This part is the tool mount of a glue robot: it sits on the vertical carriage and holds the glue gun, or another tool of up to 10 kg. As datum take the middle of the carriage's four M5 threads, which form a 92 x 68 mm pattern. The gun hangs on an 18 mm rod that points forward, 67.5 mm below and 2 mm left of the datum, with an M6 thread in its end and a 3 mm pin 6.2 mm to the right that stops it turning. The heated hose's clip needs an M6 thread 8 mm left and 61.5 mm up, and a cable clip an M4 thread 40 mm right and 63.5 mm up. Behind the part, a fixed cover lies only 3 mm away and the tool slides 100 mm along it. The gun's weight acts about 65 mm ahead of the datum; 120 a year are needed.

A flat plate joins all these points in one plane. It is milled from 6061-T6, 8 mm thick, 116 mm wide and 198 mm high, with a small tab that reaches 13 mm lower.

With 10 kg at 65 mm the plate bends under 98 x 65 = 6,400 N mm, only about 5 MPa. Strength doesn't set the thickness; the screws do. The rod's M6 screw comes from behind and must lie flush, because any head would scrape the cover when the tool rises. Its countersink is 3.5 mm deep and leaves 4.5 mm of metal under the head. The four M5 holes are countersunk from the front.

A 3 mm hole, 4 mm deep, takes the pin in the rod's end, beside its screw. The clips' threads are cut straight into the plate. Two more M4 threads near the rod are spare.

The part in FreeCAD (millimetres):

```python
"""Gun plate. x = 0 and z = 0 lie on the rod's axis, 2 mm left of the brief's datum and 67.5 mm below it; y = 0 is the plate's back."""

import math
import FreeCAD as App
import Part
from FreeCAD import Vector

WING_SCREW = 46
AXES = {"Y": dict(length=800, rail=20, u=-15.5, start=10, run=780, carriage=160, blocks=(-40, 40), screws=(-65, 65), pose=580),
        "X": dict(length=604, rail=15, u=-21, start=102, run=500, carriage=124, blocks=(-31, 31), screws=(-56, 56), pose=325),
        "Z": dict(length=200, rail="15 short", u=-21, start=4, run=192, carriage=89, blocks=(-24, 24), screws=(-34, 34), pose=50.5)}
ARM_X = 98
Z_START = 1138
Z_X = ARM_X + AXES["X"]["pose"]
GUN_AT = (421, 296, 1028)
GUN_PLATE_T = 8
GUN_PLATE = [(360, 1064), (376, 1064), (376, 1051), (397, 1051), (397, 1064), (476, 1064), (476, 1262), (360, 1262)]
SPARE_HOLES = [(414, 1088), (412, 1141)]
CLIP_AT = (463, 1252)
ROD_Z = 93
DOWEL_R, DOWEL_IN = 6.2, 3  # the dowel that clocks the rod
HOSE_X = -44
SLEEVE_D = 54
HOSE_CLIP_OUT = 11
SLEEVE_CLIP_Z = 1250
PY = Vector(0, 1, 0)
NY = Vector(0, -1, 0)
CLEAR = {3: 3.4, 4: 4.5, 5: 5.5, 6: 6.6, 8: 9}  # clearance holes


def holes(d, points, way, depth, sink=None):
    """Holes from points along way; sink is a 90 degree countersink's diameter."""
    tools = [Part.makeCylinder(d / 2, depth, p, way) for p in points]
    if sink:
        tools += [Part.makeCone(sink / 2, d / 2, (sink - d) / 2, p, way) for p in points]
    return tools


def outline(points, radii):
    """A face through points, each corner rounded to its radius."""
    corners = []
    for before, p, after, r in zip(points[-1:] + points[:-1], points, points[1:] + points[:1], radii):
        a, b = (before - p).normalize(), (after - p).normalize()
        half = a.getAngle(b) / 2
        corners.append([p + a * (r / math.tan(half)),
                        p + (a + b).normalize() * (r / math.sin(half) - r),
                        p + b * (r / math.tan(half))])
    edges = []
    for corner, following in zip(corners, corners[1:] + corners[:1]):
        edges.append(Part.Arc(*corner).toShape())
        edges.append(Part.makeLine(corner[-1], following[0]))
    return Part.Face(Part.Wire(edges))


def wing_screws(axis):
    return [(s, u) for s in AXES[axis]["screws"] for u in (-WING_SCREW, WING_SCREW)]


GUN_PLATE_SCREWS = [(Z_X - u, Z_START + AXES["Z"]["pose"] + s) for s, u in wing_screws("Z")]
SLEEVE_CLIP_X = GUN_AT[0] + HOSE_X + SLEEVE_D / 2 + HOSE_CLIP_OUT

x0, z0 = GUN_AT[0], GUN_AT[2] + ROD_Z


def front(points):
    return [Vector(x - x0, -GUN_PLATE_T, z - z0) for x, z in points]


radii = [3.5 if k in (1, 4) else 2 for k in range(len(GUN_PLATE))]
plate = outline(front(GUN_PLATE), radii).extrude(PY * GUN_PLATE_T)

cutters = holes(CLEAR[5], front(GUN_PLATE_SCREWS), PY, GUN_PLATE_T, sink=11.2)
cutters += holes(4, front(SPARE_HOLES + [CLIP_AT]), PY, GUN_PLATE_T)
cutters += holes(6, front([(SLEEVE_CLIP_X, SLEEVE_CLIP_Z)]), PY, GUN_PLATE_T)
cutters += holes(CLEAR[6], [Vector(0, 0, 0)], NY, GUN_PLATE_T, sink=13.5)
cutters += holes(3, [Vector(DOWEL_R, -GUN_PLATE_T, 0)], PY, DOWEL_IN + 1)

result = plate.cut(cutters).removeSplitter()
Part.show(result)
```
